Design one skin of the lower wall of a flapping robot's channel-shaped body, which must stay stiff while an actuator pushes 0.23 N sideways at x = -0.2 mm and reacts at its seat, x = 10.3 to 11.5. With x along the body and s outward from the web's back, the wall starts at s = 0.155; a cross face fills x = -0.29 to -0.11 and has a slot 0.9 long centred on s = 0.75; a closing panel stands at x = 11.85; and the actuator's base, 0.39 thick and centred on s = 1.5, slides in from low x, stops near x = 11.53 and is glued in from s = 0.85 to 2.15. Keep within s = 3.2 and save every microgram; 40 are needed a year.

The wall is a cantilever from the seat, with 0.23 N x 10.5 mm = 2.4 N mm at its root, shared with the upper wall. I laser-cut it from 0.08 mm carbon-epoxy with the outer fibres along x. Its edge widens from s = 0.5 at x = 1.0 to 1.15 at the seat, as the moment grows. A wedge and a four-sided window lighten the web side and leave a rim of 0.22 mm.

At the cross face the edge steps out to 1.2, and a 0.8 mm tab passes through the slot and squares the face. At the seat a cheek reaches s = 2.9, with its own window. Its slot is 0.434 mm wide, which leaves 0.02 mm of glue a side, and ends at x = 11.55 to stop the actuator. Inside corners have at least a 0.05 mm radius for the beam.

The part in OpenSCAD (millimetres):

```openscad
// Lower flange.

$fn = 96;

CARBON = 0.08;  // face sheet on each side of the film; in the transmission, with its adhesive
FILM = 0.0125;
SKIN = CARBON + FILM / 2;  // from the film's middle to a panel's outer face
PLY = 3 * FILM;  // in the spine the film and its two adhesive sheets are one layer
GLUE = 0.02;  // bond line in a slot, a side
SPINE_END = 11.85;
WINDOW_R = 0.12;
FLANGE_ROOT = CARBON + 2 * PLY;  // a fold's inside radius is the film's thickness
FLANGE_WIDE = 1.15;
FLANGE_WAIST = 0.5;
FLANGE_EAR = 1.2;
WAIST_X = 1.0;
EAR_X = 0.3;
TAB_S = 0.75;  // interlock that squares the fixed face
TAB_W = 0.8;
FLANGE_RIM = 0.22;
FLANGE_WINDOW_S = 0.3;
FLANGE_WINDOW = [7.7, 10.0];
FLANGE_WEDGE = [3.2, 7.45];
SEAT_X = 10.3;
SLOT_END = 11.55;
LOWER_CHEEK = 2.9;
CHEEK_CORNER = 0.22;
CHEEK_WINDOW = [0.85, 0.45];
CHEEK_WINDOW_S = 2.28;
SEAT_WINDOW = [0.3, 0.55];
SEAT_WINDOW_AT = [11.4, 0.75];
ACTUATOR_S = 1.5;
CORE = 0.04;
PIEZO = 0.127;
STACK = CORE + 2 * PIEZO;
TENON_OUT = 0.15;
STRAP = 0.05;
MORTISE = STACK + 2 * GLUE;
SLOT = MORTISE + 2 * STRAP;
FACE_X = -0.2;  // film of the fixed face
SPINE_START = FACE_X + SKIN;
eps = 0.01;

function window_edge(x) =
    [x, FLANGE_WAIST + (FLANGE_WIDE - FLANGE_WAIST) * (x - WAIST_X) / (SEAT_X - WAIST_X) - FLANGE_RIM];

// A tapered, windowed flange that ends in a slotted cheek, in x and s.
module flange_outline(cheek) {
    difference() {
        union() {
            polygon([
                [SPINE_START, FLANGE_ROOT],
                [SPINE_END, FLANGE_ROOT],
                [SPINE_END, cheek - CHEEK_CORNER],
                [SPINE_END - CHEEK_CORNER, cheek],
                [SEAT_X + CHEEK_CORNER, cheek],
                [SEAT_X, cheek - CHEEK_CORNER],
                [SEAT_X, FLANGE_WIDE],
                [WAIST_X, FLANGE_WAIST],
                [EAR_X, FLANGE_EAR],
                [SPINE_START, FLANGE_EAR]
            ]);
            translate([FACE_X - SKIN - TENON_OUT, TAB_S - TAB_W / 2])
                square([2 * SKIN + TENON_OUT + eps, TAB_W]);
        }
        translate([SEAT_X - eps, ACTUATOR_S - SLOT / 2])
            square([SLOT_END - SEAT_X + eps, SLOT]);
        translate(SEAT_WINDOW_AT)
            square(SEAT_WINDOW, center = true);
        polygon([
            [FLANGE_WINDOW[0], FLANGE_WINDOW_S],
            [FLANGE_WINDOW[1], FLANGE_WINDOW_S],
            window_edge(FLANGE_WINDOW[1]),
            window_edge(FLANGE_WINDOW[0])
        ]);
        polygon([
            [FLANGE_WEDGE[0], FLANGE_WINDOW_S],
            [FLANGE_WEDGE[1], FLANGE_WINDOW_S],
            window_edge(FLANGE_WEDGE[1])
        ]);
        translate([(SEAT_X + SPINE_END) / 2, CHEEK_WINDOW_S])
            offset(r = WINDOW_R)
                square([CHEEK_WINDOW[0] - 2 * WINDOW_R, CHEEK_WINDOW[1] - 2 * WINDOW_R], center = true);
    }
}

linear_extrude(height = CARBON)
    flange_outline(LOWER_CHEEK);
```
